- Job: closes one flank of a lagged hull that stands between two welded frame sides.
- Datum: y to the rear, z up from the ground.
- It meets a folded sheet whose outer line runs (−740, 545), (−740, 310), (−630, 200), (787, 200), (787, 545). That sheet's edge ends 2 mm short of the frame.
- Frame rails lie against its outer face at z 360 to 390 and 525 to 555.
- A bearing housing, 92 mm in diameter, passes at (595, 372) and must come out for service. A tube with 93.6 mm bore surrounds it outside and is sealed to this piece.
- A 6 mm vent tube passes at (−420, 455). Its collar, 26 mm in diameter and 2 mm thick, is welded to the outer face.
- Fire outside, lagging inside, no running loads.
- 60 a year, for left and right.

Between sheet edge and frame there are 2 mm, so the side is a flat 2 mm plate of stainless 304 that covers the folded sheet's edge. The joint is then an outside corner, easy to weld tight. The rails behind it hold the plate flat and take its weld.

Its outline follows the sheet's outer line with plain corners, and laser cutting gives outline and holes in one go.

The housing's hole is 93 mm, which leaves 0.5 mm all round: enough to draw the housing out, yet inside the surrounding tube's 93.6 mm bore, so the tube has a full face to be welded to.

The vent tube stays in place, so its hole is only 6.1 mm. Nothing on the plate has a hand, so the same piece fits the other flank as it is.

CAD program (CadQuery, mm):

```python
"""Hull side, drawn flat: x here is the brief's y, y is the brief's z, and z runs through the plate."""

import math
import cadquery as cq

SLIP = 0.2  # play of a spigot that is welded into its hole
TUBE = 30
FRAME_FRONT_Y = -755
FRAME_REAR_Y = 802
BOTTOM_RAIL_Z = 185
RIM_Z = 555
SPROCKET_Y = 595
SPROCKET_Z = 372
HULL_T = 2
GLACIS = 110  # run and rise of the hull's sloping bow
GASKET_GAP = 6
RIM_T = 4
VENT_TUBE = (6, 1, 60)
VENT_ROOM = 6
SIDE_VENT = (-420, 455)
HOUSING_D = 92


HULL_FRONT_Y, HULL_REAR_Y, HULL_FLOOR_Z = FRAME_FRONT_Y + TUBE / 2, FRAME_REAR_Y - TUBE / 2, BOTTOM_RAIL_Z + TUBE / 2
HULL_TOP = RIM_Z - GASKET_GAP - RIM_T


def hull_line(depth):
    """The hull's side view at that depth under its outer face."""
    front, floor, rear, top = HULL_FRONT_Y + depth, HULL_FLOOR_Z + depth, HULL_REAR_Y - depth, HULL_TOP
    glacis = GLACIS - depth * (2 - math.sqrt(2))
    return [(front, top), (front, floor + glacis), (front + glacis, floor), (rear, floor), (rear, top)]


def vent_hole(depth):
    """A vent tube hangs on the outer skin alone, by its collar."""
    return VENT_TUBE[0] + (2 * VENT_ROOM if depth else SLIP / 2)


depth = 0
thick = HULL_T
room = 0.5

result = (
    cq.Workplane("XY")
    .polyline(hull_line(depth))
    .close()
    .pushPoints([(SPROCKET_Y, SPROCKET_Z)])
    .circle(HOUSING_D / 2 + room)
    .pushPoints([SIDE_VENT])
    .circle(vent_hole(depth) / 2)
    .extrude(thick)
)
```
